The hinge of a toy tipper is a folded card angle, 75 mm wide. One leaf runs rearward under the body; the other hangs down the chassis and bends on a line partway down. The fold between them must neither open nor close, or the body's path changes and it hits the lifting cylinder. Your part keeps that fold square.

Datum: the inside corner of the angle, x rearward, z down. The upper leaf is free to x 24. The hanging leaf bends at z 13, and nothing may bridge that line. At full lift, tipped 31°, the weight of body and load puts about 0.4 N across the leaf at the bending line, which tries to open the fold. The stiffness of the bending line tries to close it. The part moves with the body. Pupils fit it without tools, and it has to arrive flat. Make 10,000 a year.

The 0.4 N acts 13 mm below the corner, so the fold sees about 5 N mm trying to open it. A diagonal across the corner turns that into tension. It passes about 4.8 mm from the corner, giving 5/4.8 = 1 N spread over the width, which is little for card. At under 9 mm long, the diagonal also works as a strut when the bending line tries to close the fold.

I die-cut a plain strip of 0.5 mm card, as wide as the hinge at 75 mm, with two creases. The middle crosses the corner, meeting each leaf 6.5 mm out. A 6 mm tab at each end glues flat to its leaf.

The lower tab ends at z 12.5, just 0.5 mm short of the bending line. Most of the leaf above the line is therefore stiffened, while the line itself stays free.

CAD program (FreeCAD, mm):

```python
"""Hinge stay. Glued across the inside of the hinge angle, down to its score, so that the angle bends only there.
The origin is the angle's inside corner; x runs along the crease, y forward and z down."""

import math

import FreeCAD as App
import Part
from FreeCAD import Vector

GRID = 25
CARD = 0.5
FOLD_R = CARD  # inside a crease
FOLD_MID = FOLD_R + CARD / 2
ACROSS = 3  # grid steps across the hinge
STRIP_W = ACROSS * GRID
STAY_LEG, STAY_TAB = 6.5, 6  # across the hinge angle's corner
STAY_CORNERS = [(-STAY_LEG - STAY_TAB, CARD / 2), (-STAY_LEG, CARD / 2), (-CARD / 2, STAY_LEG), (-CARD / 2, STAY_LEG + STAY_TAB)]
corners = STAY_CORNERS
width = STRIP_W

# Each crease turns the card by 45 degrees
setback = FOLD_MID * math.tan(math.radians(45 / 2))
fold_1 = Vector(-width / 2, corners[1][0] - setback, corners[1][1] + FOLD_MID)
fold_2 = Vector(-width / 2, corners[2][0] - FOLD_MID, corners[2][1] + setback)


def on_fold(centre, radius, angle):
    a = math.radians(angle)
    return centre + Vector(0, radius * math.sin(a), -radius * math.cos(a))


def card_side(radius):
    """One side of the card, from tab to tab, with its radius at the creases."""
    start = Vector(-width / 2, corners[0][0], fold_1.z - radius)
    end = Vector(-width / 2, fold_2.y + radius, corners[3][1])
    a = [on_fold(fold_1, radius, angle) for angle in (0, 22.5, 45)]
    b = [on_fold(fold_2, radius, angle) for angle in (45, 67.5, 90)]
    edges = [
        Part.LineSegment(start, a[0]).toShape(),
        Part.Arc(*a).toShape(),
        Part.LineSegment(a[2], b[0]).toShape(),
        Part.Arc(*b).toShape(),
        Part.LineSegment(b[2], end).toShape(),
    ]
    return start, end, edges


outer_start, outer_end, outer = card_side(FOLD_R + CARD)
inner_start, inner_end, inner = card_side(FOLD_R)
far_end = Part.LineSegment(outer_end, inner_end).toShape()
near_end = Part.LineSegment(inner_start, outer_start).toShape()
profile = Part.Wire(outer + [far_end] + inner[::-1] + [near_end])

result = Part.Face(profile).extrude(Vector(width, 0, 0))
Part.show(result)
```
